One arm of an inflatable drone frame needs its outer skin, which carries the air pressure of a bladder inside. Datum: the point where four arm axes cross; x runs out along this arm, z is up.

- Outside diameter 50 mm; pressure 1.5 bar.
- It meets its neighbours in upright planes through the datum, 30° to the right of x and 48° to the left.
- Mitres and underside are sewn edge to edge on tapes inside: 12 mm on each side of a mitre, and a 20 mm tape along the underside from x = 42 to the zip. From the datum to x = 42, a patch sewn on outside, under the crossing, joins the underside's edges.
- A cap with a 49.4 mm skirt closes the end, from x = 385 to 395.
- On top at x = 360: a motor on four M3 screws (two 16 mm apart, two 19 mm, crosswise at 45°), a 5.6 mm centring pin, and three 1.8 mm wires 8.8 mm inboard. The motor must turn about 2° each way round the tube.
- The wires leave on top at x = 102 with a 12.2 x 5.2 mm plug, into the hull, whose floor and wire seal lie on the tube there and hold the bladder in.
- A 7.7 mm valve stem at x = 150, right flank, 15° below level.
- A 100 mm zip in the underside, centred at x = 340.
- Thrust bends the arm with 1.7 N m. Salt water.
- 150 a year.

Pressure sets the cloth: 0.15 × 25 = 3.75 N per mm round the tube. In 0.3 mm polyester sailcloth that is 12.5 MPa. Along the tube the pressure gives half as much, 1.87 N/mm. Bending takes away 1,700 / (π × 25²) = 0.87 N/mm on one side, so the cloth stays taut.

I cut one flat panel by laser, which seals the polyester's edges, and close it along the underside. The inner end carries both mitre curves, so four panels meet without a separate centre piece.

The screw holes are slots 3.2 mm wide with 2 mm of travel across the tube; 1 mm on a 25 mm radius is 2.3°. The pin has a matching slot. The wire exit is a plain 16 mm hole, which passes the plug. The valve's hole is 8.5 mm. Below the motor, an 88 x 17 mm opening leaves the zip 6 mm at each end to be sewn down.

CAD program (FreeCAD, mm):

```python
"""Rear right sleeve."""

import math
import FreeCAD as App
import Part
from FreeCAD import Vector

TUBE_R = 25
FRONT_ANGLE, REAR_ANGLE = -36, 60
FRONT_REACH, REAR_REACH = 280, 360
BUMPER = 42  # tube beyond the motor
ARMS = {  # heading, reach, heading of the propeller, spin (1 is anticlockwise from above)
    "front right": (180 - FRONT_ANGLE, FRONT_REACH, 126, -1),
    "front left": (FRONT_ANGLE, FRONT_REACH, 58, 1),
    "rear left": (REAR_ANGLE, REAR_REACH, 150, -1),
    "rear right": (180 - REAR_ANGLE, REAR_REACH, 30, 1),
}
CLOTH = 0.3  # polyester sailcloth
LINING_R = TUBE_R - CLOTH
TIP_DOME = 2
TIP_EDGE = 5
ZIP_L = 100
ZIP_X = -20
ZIP_GAP = 17
ZIP_CORNER = 1.5
ZIP_LAP = 6
SPIGOT_D = 6
TRIM = 1
VALVE_ARM = "rear right"
VALVE_AT = 150
VALVE_HOLE = 8.5
VALVE_DROOP = 15
EXIT_AT = {FRONT_REACH: 63, REAR_REACH: 102}  # where the phase wires leave the sleeve for the hull
EXIT_D = 16
WIRE_X = -8.8
MOTOR_HOLES = [(r * math.cos(math.radians(a)), r * math.sin(math.radians(a)))
               for r, a in ((8, 45), (9.5, 135), (8, 225), (9.5, 315))]  # 16 x 19 M3 motor mount


def polar(r, degrees):
    return r * math.cos(math.radians(degrees)), r * math.sin(math.radians(degrees))


def sector(start, end):
    """The room between two headings, seen from the crossing."""
    z = -2 * TUBE_R
    corners = [Vector(0, 0, z)]
    corners += [Vector(*polar(700, a), z) for a in (start, (start + end) / 2, end)]
    face = Part.Face(Part.makePolygon(corners + corners[:1]))
    return face.extrude(Vector(0, 0, 4 * TUBE_R))


def mitres(arm):
    """Half the angles to the neighbours on the arm's right and left."""
    turns = sorted((other[0] - ARMS[arm][0]) % 360 for other in ARMS.values())
    return (turns[-1] - 360) / 2, turns[1] / 2


def sleeve_length(reach):
    return reach + BUMPER - TIP_DOME - TIP_EDGE


def rounded_block(length, width, radius):
    """Block with rounded upright edges, centred on the z axis and standing on z = 0"""
    height = 2 * TUBE_R
    block = Part.makeBox(length, width, height, Vector(-length / 2, -width / 2, 0))
    return block.makeFillet(radius, [e for e in block.Edges if e.BoundBox.ZLength > height / 2])


def slot(travel, diameter):
    """Upright slot along y, centred on the z axis and standing on z = 0"""
    r, y = diameter / 2, travel / 2
    a, b = Vector(r, y, 0), Vector(-r, y, 0)
    c, d = Vector(-r, -y, 0), Vector(r, -y, 0)
    outline = Part.Wire([
        Part.Arc(a, Vector(0, y + r, 0), b).toShape(),
        Part.LineSegment(b, c).toShape(),
        Part.Arc(c, Vector(0, -y - r, 0), d).toShape(),
        Part.LineSegment(d, a).toShape(),
    ])
    return Part.Face(outline).extrude(Vector(0, 0, 2 * TUBE_R))


def lead_slot():
    return rounded_block(3.8, 6.8, 1.2).translated(Vector(WIRE_X, 0, 0))


def sleeve_holes(reach):
    """Slots to align the motor round the tube, and the wires' ways"""
    holes = [slot(2 * TRIM, 3.2).translated(Vector(reach + x, y, 0)) for x, y in MOTOR_HOLES]
    holes.append(slot(2 * TRIM, SPIGOT_D).translated(Vector(reach, 0, 0)))
    holes.append(lead_slot().translated(Vector(reach, 0, 0)))
    holes.append(Part.makeCylinder(EXIT_D / 2, 2 * TUBE_R, Vector(EXIT_AT[reach], 0, 0)))
    return holes


# placed in the arm's coordinates; the stem points to the seat's own -z
VALVE_SEAT = App.Placement(Vector(VALVE_AT, 0, 0), App.Rotation(Vector(1, 0, 0), VALVE_DROOP - 90))
arm = "rear right"

reach = ARMS[arm][1]
length = sleeve_length(reach)
panel = Part.makeCylinder(TUBE_R, length, Vector(0, 0, 0), Vector(1, 0, 0))
panel = panel.cut(Part.makeCylinder(LINING_R, length, Vector(0, 0, 0), Vector(1, 0, 0)))
panel.rotate(Vector(0, 0, 0), Vector(1, 0, 0), -90)  # seam to the side, clear of the holes
panel = panel.common(sector(*mitres(arm)))
for hole in sleeve_holes(reach):
    panel = panel.cut(hole)
zip_opening = rounded_block(ZIP_L - 2 * ZIP_LAP, ZIP_GAP, ZIP_CORNER)
panel = panel.cut(zip_opening.translated(Vector(reach + ZIP_X, 0, -2 * TUBE_R)))
if arm == VALVE_ARM:
    valve_hole = Part.makeCylinder(VALVE_HOLE / 2, 2 * TUBE_R, Vector(0, 0, 0), Vector(0, 0, -1))
    panel = panel.cut(valve_hole.transformed(VALVE_SEAT.toMatrix()))

result = panel.removeSplitter()
Part.show(result)
```
